One vertical pin joins the two halves of each folding drone arm, and the arm turns on it through 135 degrees.

Measure heights from the joint's middle. The fixed half has 16 mm bores in two plates, from 44 to 56.5 above and below. The moving half has two bushes of 16 mm bore, centred at ±35. From below, an M10 x 16 screw with a 2.5 mm washer closes the joint. It must draw the plates in by 0.15 mm and then tighten on the pin itself.

In flight the moving half puts a couple of 1.45 kN m through the bushes. The pin lives in rain and dust, has to be removable with a hex key from above, and should be light. Make 2000 a year.

The plates bear about 100 mm apart, so each pushes with 1450 / 0.1 = 14.5 kN. It acts 15 mm from the nearest bush centre, which bends the pin with about 220 N m. In a 16 mm pin with an 8.5 mm bore that is some 600 MPa. Ordinary stainless bar would yield, so I use 420, turned, hardened and ground on the shank to 15.97 mm.

The core carries little bending, so the pin is hollow for 96 mm from its tip. The same bore is tapped M10 for the first 20 mm.

The shank is 112.85 mm long against 113 mm over the plates. The washer closes that 0.15 mm and then seats on the pin's end. A 26 mm head, 6 mm high, spreads the pull on the upper plate and holds an 8 mm hex socket. A shallow neck under the head gives the grinding wheel room to run out.

CAD program (build123d, mm):

```python
"""Hinge pin, head up. Here z counts from the underside of the head, 56.5 above the joint's middle."""

from build123d import *

LEAD = 0.8  # lead-in chamfers
FORK_BOSS_TOP = 56.5
PIN_D, PIN_PLAY, PIN_HEAD_D, PIN_HEAD_T, PIN_KEY, PIN_KEY_DEPTH = 16, 0.03, 26, 6, 8, 5
PIN_SHANK = 2 * FORK_BOSS_TOP - 0.15
PIN_NECK = (15.4, 1.5)
PIN_THREAD, PIN_PITCH, PIN_THREAD_L, PIN_HOLLOW = 10, 1.5, 20, 96
BASE = (Align.CENTER, Align.CENTER, Align.MIN)


def bore(plane, d, depth, mode=Mode.SUBTRACT):
    with Locations(plane):
        Cylinder(d / 2, depth, align=BASE, mode=mode)


def turned(profile, axis=Axis.X):
    """A solid of revolution from (along, radius) points, closed on its axis."""
    points = [(profile[0][0], 0), *profile, (profile[-1][0], 0)]
    with BuildPart() as solid:
        with BuildSketch(Plane.XY if axis == Axis.X else Plane.ZX):
            Polygon(*points, align=None)
        revolve(axis=axis)
    return solid.part


def pin_profile(stock=0):
    """(z, radius) from the tip to the top of the head."""
    r = (PIN_D - PIN_PLAY) / 2 + stock
    shank = [(-PIN_SHANK, r - LEAD - stock), (LEAD + stock - PIN_SHANK, r), (-PIN_NECK[1], r), (-PIN_NECK[1], PIN_NECK[0] / 2), (0, PIN_NECK[0] / 2)]
    return [*shank, (0, PIN_HEAD_D / 2), (PIN_HEAD_T - 2, PIN_HEAD_D / 2), (PIN_HEAD_T, PIN_HEAD_D / 2 - 2)]


with BuildPart() as pin:
    add(turned(pin_profile(), Axis.Z))
    with BuildSketch(Plane.XY.offset(PIN_HEAD_T)):
        RegularPolygon(PIN_KEY / 2, 6, major_radius=False)
    extrude(amount=-PIN_KEY_DEPTH, mode=Mode.SUBTRACT)
    bore(Plane(origin=(0, 0, PIN_HEAD_T), z_dir=(0, 0, -1)), PIN_KEY, PIN_KEY_DEPTH + 1.5)
    bore(Plane.XY.offset(-PIN_SHANK), PIN_THREAD - PIN_PITCH, PIN_HOLLOW)
    bore(Plane.XY.offset(-PIN_SHANK), PIN_THREAD, PIN_THREAD_L)

result = pin.part
```
